We need 100,000 of these a year, two for each robot vacuum. The axle joins the last gear of the drive to the road wheel.

Measure along it from the motor's mounting face, in mm. The gear sits from 2.7 to 13.3 and its bore can be made to suit. The inner end may run in a 6.2 bore in the cover, open from 0 to 2.6. A sintered bush of bore 8 lies from 13.4 to 21.4, and the axle goes in from the gear's side. The wheel's hub starts at 21.8, must not turn on the axle, and is held against its end at 30 by an M3 screw that the owner's service shop can undo.

The wheel's mid-plane is at 26. It may carry 27 N, and a jammed wheel sees 0.55 N m. Dust and hair are about.

Strength doesn't decide this part. From the bush's middle to the wheel's, 27 N × 8.6 mm is 232 N mm; even on the thinnest section, 6 mm, that would be only 11 MPa. Running fit and a reusable thread do decide it, and both favour steel. At 100,000 a year, cold heading forms the steps and the hexagon with little waste.

The gear is pressed on a 6 mm knurled stub, up to the shoulder at 13.3. The stub's end also runs in the cover.

The journal is ground to 7.96, so it has 0.04 mm of play in the bush. The hexagon is 6.5 across flats and 7.5 across corners, which lets it pass through the 8 mm bore at assembly. It carries the torque, so the screw only has to hold the hub on.

The end is drilled 10 deep and threaded M3 for 8. The axle is blackened against rust.

The part in FreeCAD (millimetres):

```python
"""Wheel axle. Stub, ground journal and hexagon; z = 0 is the motor's mounting face, +z toward the wheel.

The knurl isn't drawn. It lies only under the gear, from 2.7 to 13.3; the stub's end stays smooth, to run in the cover.
"""

import math

import FreeCAD as App
import Part
from FreeCAD import Vector

LEAD = 0.3
GEAR_Z = 2.7
CLUSTER_W = 10.6
SPINDLE_D = 8
STUB_D = 6
STUB_Z = 0.3
BUSH_Z = 13.4
BUSH_L = 8
HEX_AF = 6.5
AXLE_HEX, AXLE_END, AXLE_SCREW, AXLE_DRILL = BUSH_Z + BUSH_L + 0.3, 30, 3, 10  # the wheel's steel axle


def disc(d, z0, z1):
    return Part.makeCylinder(d / 2, z1 - z0, Vector(0, 0, z0))


def hexagon(across, z0, z1):
    r = across / 2 / math.cos(math.radians(30))
    points = [
        Vector(r * math.cos(math.radians(60 * i)), r * math.sin(math.radians(60 * i)), z0)
        for i in range(6)
    ]
    return Part.Face(Part.makePolygon(points + points[:1])).extrude(Vector(0, 0, z1 - z0))


stub = disc(STUB_D, STUB_Z, GEAR_Z + CLUSTER_W)
stub = stub.makeChamfer(LEAD, [e for e in stub.Edges if abs(e.CenterOfMass.z - STUB_Z) < 0.01])
journal = disc(SPINDLE_D - 0.04, GEAR_Z + CLUSTER_W, AXLE_HEX)
axle = stub.fuse([journal, hexagon(HEX_AF, AXLE_HEX, AXLE_END)]).removeSplitter()
axle = axle.cut(disc(AXLE_SCREW, AXLE_END - AXLE_DRILL + 2, AXLE_END))
axle = axle.cut(disc(AXLE_SCREW - 0.5, AXLE_END - AXLE_DRILL, AXLE_END))

result = axle.removeSplitter()
Part.show(result)
```
